We need a plain bearing for the sliding yoke of an air gripper, 1,500 a year. Measure from the shoulder where the 16 mm cylinder ends, Z upward.

- Above the shoulder is a 12 H7 seat, 6 mm deep, in aluminium. Links swing just over its upper end, so nothing may stand above z 6.
- The yoke's hardened journal is 9.95 mm and strokes 7 mm. With the jaws closed, a side force of 350 N can act on it at z 13.4, and its lower end, which has a 0.5 mm chamfer, stands at z -7.5.
- A return spring, 15.2 outside and 13 inside, presses up against the bearing with 13 to 26 N. Its lower end rests at z -15.7 and rises with the stroke. It is solid at 5.5 mm.
- The piston's collar, 12.4 across, starts at z -14.5. The bearing must stop it after 7 mm.

Grease only, up to 65 °C.

The side force acts above the bearing, so length matters most. I use the whole room, from z 6 down to -7.5, which gives 13.5 mm. The lower end is then also the piston's stop, exactly 7 mm above the collar's rest.

With the jaws closed, the chamfers on bush and journal leave 12.5 mm of that in contact, from z 5.5 to -7. The peak pressure at the mouth is 350 / (10 × 12.5) × (1 + 6 × 14.2 / 12.5) = 22 MPa. Phosphor bronze carries that on a hardened, greased journal. It is turned from bar, with seat, flange and bore cut in one chucking so that they run true.

The seat is 12.03 mm for a press fit, with a tapered lead-in. A flange of 15.6 mm, 0.8 mm thick, bears on the shoulder. Spring and piston both push it home, never out. The nose below is 12.4 mm and centres the spring. The closed spring keeps 8.7 - 0.8 = 7.9 mm, well above solid. A 0.5 mm chamfer at the upper mouth helps the yoke in.

The part in FreeCAD (millimetres):

```python
"""Guide bush. The yoke's bearing; z = 0 lies on the bore's shoulder. The spring sits on its flange, and its nose stops the piston."""

import math
import FreeCAD as App
import Part
from FreeCAD import Vector

EDGE, LEAD_IN, BREAK = 0.5, 0.3, 0.2  # large and small chamfers, and a broken edge
RAMP = 20  # degrees, where a seal or a pressed bush goes in
RING_Z = 1.5
RING_T = 1
SHOULDER_Z = 30.5
GUIDE_SEAT_D = 12
SLOT_Z = 36.5
STROKE = 7
CAP_T = 5.2
STOP_H = 2.3
PISTON_H = 6
COLLAR_D = 12.4
GUIDE_D, GUIDE_PRESS, GUIDE_FLANGE_D, GUIDE_FLANGE_T = 10, 0.03, 15.6, 0.8  # bronze guide bush, H7/s6 in the body
CAP_Z = RING_Z + RING_T
PISTON_Z = CAP_Z + CAP_T + STOP_H
YOKE_Z = PISTON_Z + PISTON_H
GUIDE_UP, GUIDE_DOWN = SLOT_Z - SHOULDER_Z, SHOULDER_Z - YOKE_Z - STROKE


def ramp_length(step, angle=RAMP):
    """Length of a lead-in that changes the radius by step."""
    return step / math.tan(math.radians(angle))


def turned(outline):
    """A solid of revolution about Z from (radius, z) corners."""
    points = [Vector(r, 0, z) for r, z in outline]
    face = Part.Face(Part.makePolygon(points + points[:1]))
    return Part.makeSolid(face.revolve(Vector(0, 0, 0), Vector(0, 0, 1), 360))


bore, seat, flange, nose = GUIDE_D / 2, (GUIDE_SEAT_D + GUIDE_PRESS) / 2, GUIDE_FLANGE_D / 2, COLLAR_D / 2
guide = turned([(bore + BREAK, -GUIDE_DOWN), (nose - BREAK, -GUIDE_DOWN), (nose, BREAK - GUIDE_DOWN), (nose, -GUIDE_FLANGE_T),
                (flange, -GUIDE_FLANGE_T), (flange, -LEAD_IN), (flange - LEAD_IN, 0), (seat, 0), (seat, GUIDE_UP - ramp_length(BREAK)),
                (seat - BREAK, GUIDE_UP), (bore + EDGE, GUIDE_UP), (bore, GUIDE_UP - EDGE), (bore, BREAK - GUIDE_DOWN)])

result = guide
Part.show(result)
```
